We need a small deck for the radio modules at the bottom of a ducted quadcopter. Measure from its centre, x forward.

It rests on four 4.6 mm posts, 18.03 mm out along each axis, with an M2 screw through each. Four round ducts stand at x, y = ±28.3 with an outer radius of 22.4 mm. A 2.1 mm peg rises through the deck at (0, −12.7).

On top go a video transmitter, 19 × 17 mm at (5.5, 0), and a receiver, 10 × 10 mm at (−10, 2), both on foam tape. Their undersides carry live joints. The transmitter gives off up to 1.5 W, and cooling air arrives from below near the centre.

The screw at (0, −18.03) also holds a USB board. A hand on its plug presses with 20 N, 12.6 mm further out. We make 3,000 a year.

Live joints on the modules call for an insulator, so the deck is 1.5 mm phenolic laminate, routed from sheet. A metal plate would need a separate insulating layer.

The outline is a 45.6 mm square with a 22.7 mm radius cut around each duct. That leaves 0.3 mm of clearance and a tongue over each post, with the outer edges slightly dished and the corners rounded to 1 mm.

A 13 × 21 mm vent lies under the transmitter. The module bridges it and keeps a 3 mm strip for tape at each end. The vent extends 2 mm past both long sides, so air from below can pass the hot module. The receiver stays wholly on solid plate.

Five 2.2 mm holes take the four screws and the peg. The USB push gives 20 × 12.6 = 252 N mm of tilt at one post; that joint needs a test.

The model, in CadQuery:

```python
"""Bottom plate."""

from math import sqrt
import cadquery as cq

ROTOR = 28.3  # each rotor axis from the middle, along x and along y
STACK_PITCH = 25.5  # the whoop standard's M2 square, turned 45 degrees
STACK = STACK_PITCH / sqrt(2)
STACK_AT = [(STACK, 0), (0, -STACK), (-STACK, 0), (0, STACK)]
M2_CLEAR = 2.2
PEG_AT = (0, -12.7)
TRAY_T, TRAY_REACH, TRAY_CLEAR, TRAY_DISH, TRAY_CORNER = 1.5, 22.8, 22.7, 0.8, 1
VENT, VENT_CORNER_R = (13, 21), 3  # lets the air from the floor's holes past the transmitter
VTX_X = 5.5


def tray_blank():
    rotors = (
        cq.Workplane("XY")
        .rarray(2 * ROTOR, 2 * ROTOR, 2, 2)
        .circle(TRAY_CLEAR)
        .extrude(TRAY_T)
    )
    dishes = (
        cq.Workplane("XY")
        .polarArray(TRAY_REACH - TRAY_DISH + TRAY_CLEAR / 2, 0, 360, 4)
        .circle(TRAY_CLEAR / 2)
        .extrude(TRAY_T)
    )
    return (
        cq.Workplane("XY")
        .box(2 * TRAY_REACH, 2 * TRAY_REACH, TRAY_T, centered=(True, True, False))
        .cut(rotors)
        .cut(dishes)
        .edges("|Z")
        .fillet(TRAY_CORNER)
    )


def tray_vent():
    return (
        cq.Workplane("XY")
        .center(VTX_X, 0)
        .rect(*VENT)
        .extrude(TRAY_T)
        .edges("|Z")
        .fillet(VENT_CORNER_R)
    )


tray = (
    tray_blank()
    .cut(tray_vent())
    .faces(">Z")
    .workplane(origin=(0, 0, TRAY_T))
    .pushPoints([*STACK_AT, PEG_AT])
    .hole(M2_CLEAR)
)

result = tray
```
